- In a spring-applied holding brake, a turning friction disc is squeezed against this fixed plate.
- Disc: rubs on a ring from Ø44 to Ø53.5. Its boss, Ø41, stands 2.5 through the plate's middle.
- Mounting: three spacers Ø5.5 on Ø60, at 30°, 150° and 270°, each with an M3 button-head screw from the far side.
- Obstacle at 90°: a connector 15.4 wide, between 28.0 and 35.2 from the axis, passes through the plate's plane.
- Surrounding bore: Ø74.
- Depth: 4.7 from the rubbing face to potted windings, for the plate and the 1.65 high screw heads.
- Load: 229 N axially and 2.2 N m, which is half the brake's torque.
- Dry, warm, with lining dust. 30,000 a year.

This is a flat wear face with a few holes, so it is stamped from DC01, ground on both sides and phosphated.

Depth sets the thickness. At 2.3 mm, with 1.65 for the screw heads, 0.7 remains before the windings. The rubbing pressure is low: 229 N over 727 mm² is 0.31 MPa.

The Ø43 bore clears the disc's boss by 1 mm all round and stays inside the rubbing ring. At Ø69 the plate keeps 2.8 mm of metal outside its Ø3.4 holes and 2.5 mm of air to the surrounding bore.

The connector needs a notch 16.8 wide, with its floor 27.3 from the axis, for 0.7 of clearance along the sides and floor. The notch's corners are rounded to 1.5, which leaves 0.37 at the connector's own corners. The lining ends at 26.75, so it is backed by steel all the way round, and 5.8 mm remains between notch and bore.

The part in CadQuery (millimetres):

```python
"""Brake plate."""

import cadquery as cq

PHASE_SOCKET = (15.4, 7.2, 7.4)
PHASE_SOCKET_Y = 28
BRAKE_PCD = 60
PLATE_ANGLE = 30
PLATE_D = 69
PLATE_BORE = 43
PLATE_T = 2.3
PLATE_NOTCH_PLAY = 0.7
CLEAR_M3 = 3.4

PLATE_NOTCH_W = PHASE_SOCKET[0] + 2 * PLATE_NOTCH_PLAY
PLATE_NOTCH_Y = PHASE_SOCKET_Y - PLATE_NOTCH_PLAY
PLATE_NOTCH_R = 1.5


def plate_outline():
    """The notch clears the phases' socket."""
    notch = (
        cq.Workplane("XY", origin=(0, PLATE_NOTCH_Y, 0))
        .box(PLATE_NOTCH_W, PLATE_NOTCH_W, PLATE_T, centered=(True, False, False))
        .edges("|Z")
        .fillet(PLATE_NOTCH_R)
    )
    return cq.Workplane("XY").circle(PLATE_D / 2).extrude(PLATE_T).cut(notch)


bore = cq.Workplane("XY").circle(PLATE_BORE / 2).extrude(PLATE_T)
screws = (
    cq.Workplane("XY")
    .polarArray(BRAKE_PCD / 2, PLATE_ANGLE, 360, 3)
    .circle(CLEAR_M3 / 2)
    .extrude(PLATE_T)
)

plate = plate_outline().cut(bore).cut(screws)

result = plate
```
